Seven steering vanes stand in a row in a pump's outlet, 12.2 mm apart, and must all swing together when a finger moves one. Each has a crank pin 1.75 mm thick and 2 mm long, set 4.5 mm from its pivot. The connecting piece works in a gap 2.3 mm wide between the vanes and the back wall, in an outlet 89.0 mm long inside at that height. The vanes need 25 degrees each way and should be stopped there. Only finger force acts, in seawater with some lime and sand. The yearly need is 40,000.

A flat bar with seven holes is enough. It is 2 mm thick, which leaves 0.3 mm of play in the 2.3 mm gap and uses the full length of the crank pins. The holes are 1.9 mm for 1.75 mm pins, loose enough to tolerate some lime and small errors of pitch.

The bar also serves as the stop. At 25 degrees the cranks carry it 4.5 x sin 25 = 1.9 mm sideways, so it is 85.2 mm long and its ends then meet the outlet's end walls.

Height is 3.8 mm, which leaves 0.95 mm of plastic above and below each hole. Finger loads need no more. The corners are rounded to 1 mm. It is injection moulded in ABS, flat in a two-plate mould.

The part in FreeCAD (millimetres):

```python
"""Vane link. Joins the seven vanes; its ends meet the outlet's end walls at full swing."""

from math import radians, sin, tan
import FreeCAD as App
import Part
from FreeCAD import Vector

DRAFT = 0.5
SLOPE = tan(radians(DRAFT))
OUTLET_L = 92
OUTLET_WALL = 1.6
VANES = 7
VANE_PITCH = 12.2
PIVOT_H = 16.55
SWING = 25
EYE_D = 1.9
CRANK = 4.5
LINK_T = 2
LINK_H = 3.8

reach = OUTLET_L / 2 - OUTLET_WALL + (PIVOT_H - CRANK) * SLOPE - CRANK * sin(radians(SWING))
link = Part.makeBox(2 * reach, LINK_H, LINK_T, Vector(-reach, -LINK_H / 2, 0))
link = link.makeFillet(1, [e for e in link.Edges if e.BoundBox.ZLength > LINK_T / 2])

for i in range(VANES):
    x = (i - (VANES - 1) / 2) * VANE_PITCH
    link = link.cut(Part.makeCylinder(EYE_D / 2, LINK_T, Vector(x, 0, 0)))

result = link
Part.show(result)
```
